A thin toothed sleeve of hardened steel in a strain wave gear tends to creep along its axis, and a washer at each end must stop it. The sleeve is 30 mm inside and 31.8 mm outside, and is sprung 0.3 mm out of round each way. Each washer lies in a recess 35 mm across and 0.7 mm deep, between a flat seat and the ends of an internal gear's teeth, whose bore is 31.6 mm; the sleeve's end stands level with the tooth ends. One seat is only a ring, from 30.5 mm outward. A 16 mm bearing must pass through one washer at assembly, and a 12 mm shaft turns inside the other. Sliding is greased, at up to 100 rpm, under a light push. 4,000 a year are needed.

The sleeve's hard edge rubs on this washer, so it must be hard and flat. Hard spring steel strip already is both. A laser cuts the ring from it with no die to pay for, and tumbling takes off the burr.

At 0.5 mm thick it leaves 0.2 mm for the sleeve to float in the 0.7 mm recess. The outside is 34.6 mm, which drops into the recess with 0.2 mm all round and is still much larger than the gear's 31.6 mm bore. The tooth ends therefore shut it in, and it needs no fastening.

The sprung sleeve's edge sweeps from 29.4 to 32.4 mm across. A 28 mm hole keeps the whole edge on the washer even when the washer lies to one side, and lets the 16 mm bearing through.

CAD program (build123d, mm):

```python
"""Thrust washer."""

from build123d import *

WASHER_OD = 34.6
WASHER_ID = 28
WASHER_T = 0.5


def half_section(outline):
    """The sketch to revolve, from a closed turned outline."""
    with BuildSketch() as half:
        Polygon(*[(d / 2, z) for d, z, *_ in outline], align=None)
        for d, z, *corner in outline:
            if corner:
                vertex = half.vertices().sort_by_distance((d / 2, z, 0))[0]
                if corner[0] > 0:
                    chamfer(vertex, corner[0])
                else:
                    fillet(vertex, -corner[0])
    return Plane.XZ * half.sketch


def band(inner, outer, front, rear):
    return half_section([(inner, front), (outer, front), (outer, rear), (inner, rear)])


with BuildPart() as washer:
    revolve(band(WASHER_ID, WASHER_OD, 0, WASHER_T), Axis.Z)

result = washer.part
```
